Two of these hold a drinks tray out behind a robot's tower. They are in full view and get splashed. Datum for each: the tower's mounting face, and the underside of the tray's feet.

- Tower: two M5 threads on the centre line, 17 and 43 mm below the tray's feet, behind steel sleeves that end at the mounting face.
- Tower recess: 27 mm wide, down to 55 mm below the tray's feet.
- Tray: two M4 inserts on the centre line, 46 and 151 mm out from the mounting face.
- Below the tray a box 150 mm high stands on a shelf, 187 mm under the tray's feet.
- Load: 3 kg on the tray, shared by both. A hand pressing 50 N on the tray's corner adds 14.5 N m to the nearer one; together they make 16.3 N m at the tower.
- 2,000 a year.

An angle with one bend does the job, without welds to clean. Splashes and full view settle 304 stainless, left bare.

The strip is 24 mm wide and 6 thick. One leg runs 166 mm out under the tray, the other drops 54 mm down the tower. The weakest place is the upper screw hole in the drop: 18.5 mm of width is left, so 16,300/(18.5 × 6²/6) = 147 MPa against a yield of 205. At 4 mm it would reach 330 and stay bent.

The inside radius equals the thickness. That hole's edge lies only about 2 mm below the end of the bend, where a hole cut in the flat would be pulled out of round, so the holes are drilled after bending. They are 5.5 mm for the tower's screws and 4.5 for the tray's. The free end's corners are rounded at 5 mm, since hands reach under the tray.

The part in CadQuery (millimetres):

```python
"""Tray bracket, drawn about x = 0, its centre line; on the robot the two stand at x = -92 and x = 92, with y and z as here. z is up. The tower's mounting face lies at y = 26, the underside of the tray's feet at z = 464, and the tray reaches out toward -y."""

import cadquery as cq

CLEAR = {3: 3.4, 4: 4.5, 5: 5.5, 6: 6.6, 10: 11}  # clearance holes by thread

BRACKET_W, BRACKET_T, BRACKET_Y, BRACKET_BOTTOM, BRACKET_TIP = 24, 6, 26, 410, -140
BRACKET_SCREW_ZS = (421, 447)
TRAY_Z = 470
TRAY_FOOT = 6
TRAY_SCREW_YS = (-125, -20)

top = TRAY_Z - TRAY_FOOT
inner_y, inner_z = BRACKET_Y - BRACKET_T, top - BRACKET_T

bracket = (
    cq.Workplane("YZ")
    .polyline([
        (BRACKET_TIP, top),
        (BRACKET_Y, top),
        (BRACKET_Y, BRACKET_BOTTOM),
        (inner_y, BRACKET_BOTTOM),
        (inner_y, inner_z),
        (BRACKET_TIP, inner_z),
    ])
    .close()
    .extrude(BRACKET_W / 2, both=True)
)

# the bend, inside and outside
bracket = bracket.edges(cq.selectors.NearestToPointSelector((0, inner_y, inner_z))).fillet(BRACKET_T)
bracket = bracket.edges(cq.selectors.NearestToPointSelector((0, BRACKET_Y, top))).fillet(2 * BRACKET_T)

# the corners at the tip and at the bottom
bracket = bracket.faces("<Y").edges("|Z").fillet(5)
bracket = bracket.faces("<Z").edges("|Y").fillet(1.5)

tray_holes = (
    cq.Workplane("XY", origin=(0, 0, inner_z))
    .pushPoints([(0, y) for y in TRAY_SCREW_YS])
    .circle(CLEAR[4] / 2)
    .extrude(BRACKET_T)
)
tower_holes = (
    cq.Workplane("XZ", origin=(0, BRACKET_Y, 0))
    .pushPoints([(0, z) for z in BRACKET_SCREW_ZS])
    .circle(CLEAR[5] / 2)
    .extrude(BRACKET_T)
)

result = bracket.cut(tray_holes).cut(tower_holes)
```
